Behind each of the two front doors of a welding machine's cabinet lies a bay with 220 V terminals; this piece closes it, so that only someone with a tool gets in, and no 12 mm test finger does. The opening is 490 mm wide and 580 high, and measured from its middle there are four lugs tapped M6 at x = ±140, y = ±274, a door catch 30 mm wide centred at x = −203 that hangs down to y = 274, and a 4 mm earth strap that must pass the lower right corner. The second opening is the mirror image of the first, the cabinet stands indoors, and 120 are needed a year.

Nothing loads this piece but its own 2.6 kg, so a flat 1.2 mm sheet will do. Laser cutting gives the outline and holes in one step, and galvanised steel needs no paint indoors.

At 486 × 576 mm it leaves 2 mm all round. A notch 32 mm wide and 15 deep clears the door catch by 1 mm at each side and below. The strap passes a notch of 8 × 8 mm in the corner. With the 2 mm gap that makes a hole of 10 × 10 mm, still too small for the test finger.

Four 6.6 mm holes meet the lugs, so it comes off only with a key. Since it has no bends, it can be turned over for the mirrored opening, and one piece serves both.

CAD program (build123d, mm):

```python
"""Inner screen."""

from functools import cache
from build123d import *

UP = Vector(0, 0, 1)


def grid(xs, ys, zs):
    """All points with these coordinates; each is a number or several."""
    xs, ys, zs = ([v] if isinstance(v, (int, float)) else v for v in (xs, ys, zs))
    return [(x, y, z) for x in xs for y in ys for z in zs]


def pair(half, middle=0):
    return (middle - half, middle + half)


CLEARANCE = {3: 3.4, 4: 4.5, 5: 5.5, 6: 6.6, 8: 9, 10: 11}
DRILL_POINT = 0.3  # height of a 118 degree point over its diameter
WIDTH = 1100
BAR, HALF = 40, 20
UNDERSIDE = 110
CABINET_TOP = 770
SPAN_X = WIDTH - 2 * BAR
CABINET_RAILS = (UNDERSIDE + HALF, CABINET_TOP - HALF)
CABINET_Z, CABINET_H = (UNDERSIDE + CABINET_TOP) / 2, CABINET_TOP - UNDERSIDE - 2 * BAR
HALF_BAY_W = (SPAN_X - BAR) / 2
SKIN = 1.2
DOOR_GAP = 2
FRONT_DOOR_W = HALF_BAY_W - 2 * DOOR_GAP
CABINET_DOOR_H = CABINET_H - 2 * DOOR_GAP
SCREEN_LUGS = pair(140)
LUG_REACH = 2 * HALF - 4
STRAP_WAY = 8
CATCH_IN = 40
CATCH_OUT = 31
CATCH = (30, 10)


def facing(at, z, x=None):
    return Plane(at, x_dir=x, z_dir=z).location


def shape(points, plane=Plane.XY):
    """A sketch through points; a third number rounds that corner."""
    with BuildSketch(plane) as sketch:
        Polygon(*[p[:2] for p in points], align=None)
        for x, y, radius in (p for p in points if len(p) > 2):
            fillet(sketch.vertices().sort_by_distance((x, y, 0))[0], radius)
    return sketch.sketch


def turned(*points):
    """A body of revolution about z through (diameter, z) points."""
    return Solid.revolve(Face(Wire.make_polygon([(d / 2, 0, z) for d, z in points])), 360, Axis.Z)


def sink(section, way, spots):
    """Cuts a round hole of that section, (diameter, depth) points from its mouth, at each spot."""
    with Locations(*[facing(spot, way) for spot in spots]):
        add(turned((0, 0), *section, *([(0, section[-1][1])] if section[-1][0] else [])), mode=Mode.SUBTRACT)


def drill(d, depth, way, spots, blind=False):
    sink([(d, 0), (d, depth)] + [(0, depth + DRILL_POINT * d)] * blind, way, spots)


@cache
def make_inner_screen():
    """It is screwed on behind a front door, so that the mains bay opens only with a key. The door's catch and its earth strap pass its two notches."""
    x, y = FRONT_DOOR_W / 2, CABINET_DOOR_H / 2
    left, right = pair(CATCH[0] / 2 + 1, CATCH_IN - x)
    low = CABINET_RAILS[1] - CABINET_Z - CATCH_OUT - CATCH[1] / 2 - 1
    with BuildPart() as part:
        extrude(shape([(-x, -y, 2), (x - STRAP_WAY, -y), (x - STRAP_WAY, STRAP_WAY - y, 2), (x, STRAP_WAY - y), (x, y, 2), (right, y), (right, low), (left, low), (left, y), (-x, y, 2)]), SKIN, UP)
        drill(CLEARANCE[6], SKIN, UP, grid(SCREEN_LUGS, pair(CABINET_RAILS[1] - CABINET_Z - LUG_REACH), 0))
    return part.part


result = make_inner_screen()
```
